A linear slide has a slot 13 mm wide along the top of its 626 mm body, and its slider's neck runs in it. Your part closes that slot against paper dust while the slider passes at up to 1.3 m/s.

Magnets 2 mm wide lie flush beside the slot, their middles 8.7 mm from the mid-line. The slider lifts the part 6 mm over its neck and lays it down again, in bends of 37 mm radius. The passage through the slider is 21.2 mm wide. At each end of the body, two M3 screws, 11 mm apart and 4.2 mm beyond the body, clamp it; the slack must be adjustable at the front end. If something jams, the slider can pull with 155 N.

Quantity: 5,000 a year.

The part must be magnetic, springy and rustproof at once. Full-hard 301 stainless is all three; it comes as coil with round edges and is punched and sheared to length.

Thickness follows from the bends. At 0.1 mm the stress is 200,000 × 0.05 / 37 = 270 MPa each way, about half of what the steel endures. Twice the thickness would double it and leave nothing.

At 20 mm wide, the strip covers both magnets, whose outer edges are 9.7 mm from the mid-line, and passes the slider with 0.6 mm a side. It runs 8 mm past the body at each end.

The rear holes are round, 3.4 mm. The front ones are slots with 1.6 mm of travel, to set the slack. Through the holes, 13.2 × 0.1 mm of steel remains, so a jam's 155 N makes 117 MPa. Free, the strip is flat; the wave over the slider is only sprung in. It takes up 1.6 mm, so the flat strip is sheared 643.6 mm long, not the 642 mm that it spans, and its holes and slots are punched 636.0 mm apart, middle to middle.

The model, in CadQuery:

```python
"""Dust strip. A flat strip, rolled full hard with round edges, as it lies sprung over the slider's guides and under its shoes."""

import math
import cadquery as cq

SIDES = (-1, 1)
CLEAR = {2: 2.4, 2.5: 2.9, 3: 3.4, 4: 4.5, 5: 5.5}  # clearance holes for metric screws, by thread size
BASE_L = 626
SLIDER_Y = 565  # the slider's middle, at the front end of its stroke
STRIP_W, STRIP_T = 20, 0.1
STRIP_RISE, STRIP_CREST, STRIP_ANGLE, STRIP_LAND = 6, 24, 23, 0.2  # its way through the slider: two arcs and a short straight at each end
STRIP_SLOPE = math.radians(STRIP_ANGLE)
STRIP_R = (STRIP_RISE - STRIP_LAND * math.sin(STRIP_SLOPE)) / (2 - 2 * math.cos(STRIP_SLOPE))
STRIP_TAIL, STRIP_TAKE_UP = 8, 1.6  # its front holes are slots, to set the slack
RETAINER_SCREW_X = 5.5
RETAINER_Y = 4.2

STRIP_HOLES, STRIP_SLOTS = ([(s * RETAINER_SCREW_X, y) for s in SIDES] for y in (-RETAINER_Y, BASE_L + RETAINER_Y))

tangent = STRIP_R * math.tan(STRIP_SLOPE / 2)
crest = STRIP_CREST + tangent
foot, mid = crest + STRIP_RISE / math.tan(STRIP_SLOPE), STRIP_T / 2


def wave(d):
    """The four arcs (start, middle, end) of the strip's way through the slider, at d above its middle line."""
    angles = (0, STRIP_SLOPE / 2, STRIP_SLOPE)
    over, under = STRIP_R + d, STRIP_R - d
    half = [(STRIP_CREST + over * math.sin(a), mid + STRIP_RISE - STRIP_R + over * math.cos(a)) for a in angles]
    half += [(foot + tangent - under * math.sin(a), mid + STRIP_R - under * math.cos(a)) for a in reversed(angles)]
    points = [(SLIDER_Y - y, z) for y, z in reversed(half)] + [(SLIDER_Y + y, z) for y, z in half]
    return [points[i:i + 3] for i in range(0, len(points), 3)]


profile = cq.Workplane("YZ").moveTo(-STRIP_TAIL, 0)
for start, middle, end in wave(-mid):
    profile = profile.lineTo(*start).threePointArc(middle, end)
profile = profile.lineTo(BASE_L + STRIP_TAIL, 0).lineTo(BASE_L + STRIP_TAIL, STRIP_T)
for start, middle, end in reversed(wave(mid)):
    profile = profile.lineTo(*end).threePointArc(middle, start)
strip = profile.lineTo(-STRIP_TAIL, STRIP_T).close().extrude(STRIP_W / 2, both=True)

holes = cq.Workplane("XY").pushPoints(STRIP_HOLES).circle(CLEAR[3] / 2).extrude(STRIP_T)
slots = cq.Workplane("XY").pushPoints(STRIP_SLOTS).slot2D(STRIP_TAKE_UP + CLEAR[3], CLEAR[3], 90).extrude(STRIP_T)

result = strip.cut(holes).cut(slots)
```
